This piece carries the two front casters of an indoor delivery robot, with electronics above them. Measured from the floor under the drive axle, x forward: it stands on a plate whose top is at 36 mm, held by four M6 screws from below at x 61, y ±76 and ±94. The casters bolt up against it at height 100, centred at x 163, y ±99, each with four M5 on 54 × 30. At worst, with the robot tipped onto them, each pushes up with 255 N, 15 mm ahead of its centre.

On top go a circuit board (holes 87 × 81 about x 143, y 84), a computer (M4, 86 × 24 about x 138, y -90), a sensor panel (M4 at x 196, y ±54) and a 26 mm cable grommet at x 165, y 0. Keep clear of a battery, 108 × 122 about the origin, and of 20 mm buffers at x 36, y ±112. We need 2,000 a year, for dry indoor use.

The casters' mounting face lies 64 mm above the plate and well ahead of the screws, so a Z of bent plate joins the two levels in one piece. I take 6 mm mild steel, laser-cut, bent at 6 mm inner radius and zinc-plated.

Two casters at 255 N, 117 mm ahead of the screw line, give 60 N m. Behind that line the foot bears only on two lands, 40 mm wide, beside the battery. Less their holes, this is 59,700 / 336 = 178 MPa. The steel yields at 235, so jolts over sills need a test. Six millimetres also gives the M5 and M6 screws a full thread, so the holes are tapped directly and no nuts are needed under the boards.

The top is 264 wide, to carry both caster patterns. At that width the foot, which starts at x 44, would run into the buffers, so it narrows to 208. Its rear edge is notched round the battery. The board's holes are 4.2 mm, for pressed-in standoffs.

CAD program (build123d, mm):

```python
"""Front shelf."""

from build123d import *

PLATE_L = 474
PLATE_T = 8
PLATE_Z = 28
PLATE_TOP = PLATE_Z + PLATE_T
BUSHING_D = 26
CASTER_X = 163
CASTER_Y = 99
CASTER_H = 100
CASTER_PITCH = (54, 30)
CASTERS = [(end * CASTER_X, side * CASTER_Y) for end in (1, -1) for side in (1, -1)]
SHELF_T, SHELF_W, SHELF_WEB_X, SHELF_END_X, HEAVY_BEND_R = 6, 264, 78, 204, 6
SHELF_FEET = [(61, y) for y in (-94, -76, 76, 94)]
SHELF_BUSHING = 165, 0
BATTERY = (108, 122, 171)
BOARD_INSET = 4.5
STANDOFF_D = 4.2
CONTROL_BOARD, CONTROL_BOARD_AT = (96, 90), (143, 84)
COMPUTER_AT = (138, -90)
COMPUTER_PITCH = (86, 24)
PANEL_FEET = [(196, 54), (196, -54)]


def polygon(plane, points):
    return plane * Face(Wire.make_polygon([(u, v, 0) for u, v in points]))


def prism(plane, points, reach=300):
    """A polygon drawn out to both sides of its plane."""
    return Solid.extrude(polygon(plane.offset(-reach), points), plane.z_dir * 2 * reach)


def bent(plane, points, thickness, radius):
    """The section of a bent sheet, from the corners of its middle line and its inner bend radius."""
    with BuildSketch(plane) as section:
        with BuildLine():
            FilletPolyline(*points, radius=radius + thickness / 2)
        trace(line_width=thickness)
    return section.sketch


def grid(pitch, at=(0, 0)):
    return [(at[0] + i * pitch[0] / 2, at[1] + j * pitch[1] / 2) for i in (1, -1) for j in (1, -1)]


def board_holes(size, at=(0, 0)):
    return grid([side - 2 * BOARD_INSET for side in size], at)


def holes(points, d, plane=Plane.XY):
    """Through holes in the piece that is being built."""
    with Locations(*[plane.location * Pos(*point) for point in points]):
        Hole(d / 2, PLATE_L / 2)


FRONT_STANDOFFS = board_holes(CONTROL_BOARD, CONTROL_BOARD_AT)
standoffs = FRONT_STANDOFFS
tapped = PANEL_FEET + grid(COMPUTER_PITCH, COMPUTER_AT)
bushings = [SHELF_BUSHING]

foot, web, top = PLATE_TOP + SHELF_T / 2, SHELF_WEB_X + SHELF_T / 2, CASTER_H + SHELF_T / 2
half, end = SHELF_W / 2, SHELF_END_X
with BuildPart() as piece:
    section = bent(Plane.XZ, [(44, foot), (web, foot), (web, top), (end, top)], SHELF_T, HEAVY_BEND_R)
    extrude(section, half, both=True)
    for side in (1, -1):
        corner = [(end - 14, side * half), (end, side * half), (end, side * (half - 30))]
        add(prism(Plane.XY, corner), mode=Mode.SUBTRACT)
    waist = prism(Plane.YZ, [(104, 0), (104, 64), (half, 76), (half, 0)])  # narrows the foot, to clear the buffers
    add([waist, waist.mirror(Plane.XZ)], mode=Mode.SUBTRACT)
    with BuildSketch():
        RectangleRounded(BATTERY[0] + 4, BATTERY[1] + 6, 6)
    extrude(amount=PLATE_TOP + SHELF_T, mode=Mode.SUBTRACT)
    holes(SHELF_FEET, 6)
    holes([p for at in CASTERS[:2] for p in grid(CASTER_PITCH, at)], 5)
    for points, d in ((standoffs, STANDOFF_D), (tapped, 4), (bushings, BUSHING_D)):
        if points:
            holes(points, d)

result = piece.part
```
